A drive screw turns inside a hollow rod, with its far end unsupported. This part keeps that end from whipping against the rod.

- Seat: a groove near the screw's tip, 14 mm across its floor and 5 mm wide, between steel flanges 16 mm across. The groove is in one piece, so the part has to go on over a flange.
- Rod: a steel tube with a 17 mm bore, which slides 200 mm over the part. Air must be able to pass.
- Speed: the screw turns at up to 2,000 rpm.
- Load: only the weight and whip of the screw's end.
- Grease from the screw reaches it; water does not.
- Quantity: 3,000 a year.

Rubbing speed is π × 16.7 mm × 2,000 / 60 = 1.7 m/s at a light load, which suits acetal on greased steel. A small ring in these numbers is moulded.

The outside is 16.7 mm, 0.15 mm clear of the rod all round and 0.35 mm proud of the flanges, so plastic touches first. The length is 4.8 mm in a 5 mm groove.

A slit 1.5 mm wide lets the ring spring over the 16 mm flange and lets air through. The wall is 1.3 mm. Opening the bore by 2 mm bends it by (1.3 / 2) × (1/7.7 − 1/8.7) = 1% on average, and by more opposite the slit, so fitting has to be tried on first parts.

Outside, bore and slit each have 0.5 degrees of draft. The outside and the bore lean the same way, so the wall stays even from end to end.

CAD program (build123d, mm):

```python
"""Wear ring."""

import math
from build123d import *

ROD_BORE = 17
WEAR_D = ROD_BORE - 0.3
WEAR_SLIT = 1.5
WEAR_DRAFT = 0.5
WEAR_GROOVE = (14, 1.5, 5)
WEAR_L = WEAR_GROOVE[2] - 0.2


def chamfered(profile):
    """The corners of a closed turned profile, with its chamfers cut."""
    corners = []
    for k, (d, z, *chamfer) in enumerate(profile):
        for d1, z1, *_ in (profile[k - 1], profile[(k + 1) % len(profile)]) if chamfer else ():
            share = chamfer[0] / math.hypot((d1 - d) / 2, z1 - z)
            corners.append((d + (d1 - d) * share, z + (z1 - z) * share))
        if not chamfer:
            corners.append((d, z))
    return corners


def half_section(profile):
    with BuildSketch(Plane.XZ) as section:
        with BuildLine():
            Polyline([(d / 2, z) for d, z in chamfered(profile)], close=True)
        make_face()
    return section.sketch


bore, lean = WEAR_GROOVE[0], 2 * WEAR_L * math.tan(math.radians(WEAR_DRAFT))
with BuildPart() as ring:  # outside and slit draw from the cavity, the bore from the core
    revolve(half_section([(WEAR_D, 0), (WEAR_D - lean, WEAR_L), (bore, WEAR_L), (bore + lean, 0)]), Axis.Z)
    with BuildSketch(Plane.XZ):
        Polygon((-WEAR_SLIT / 2, 0), (WEAR_SLIT / 2, 0), ((WEAR_SLIT + lean) / 2, WEAR_L), (-(WEAR_SLIT + lean) / 2, WEAR_L), align=None)
    extrude(amount=-WEAR_D, mode=Mode.SUBTRACT)

result = ring.part
```
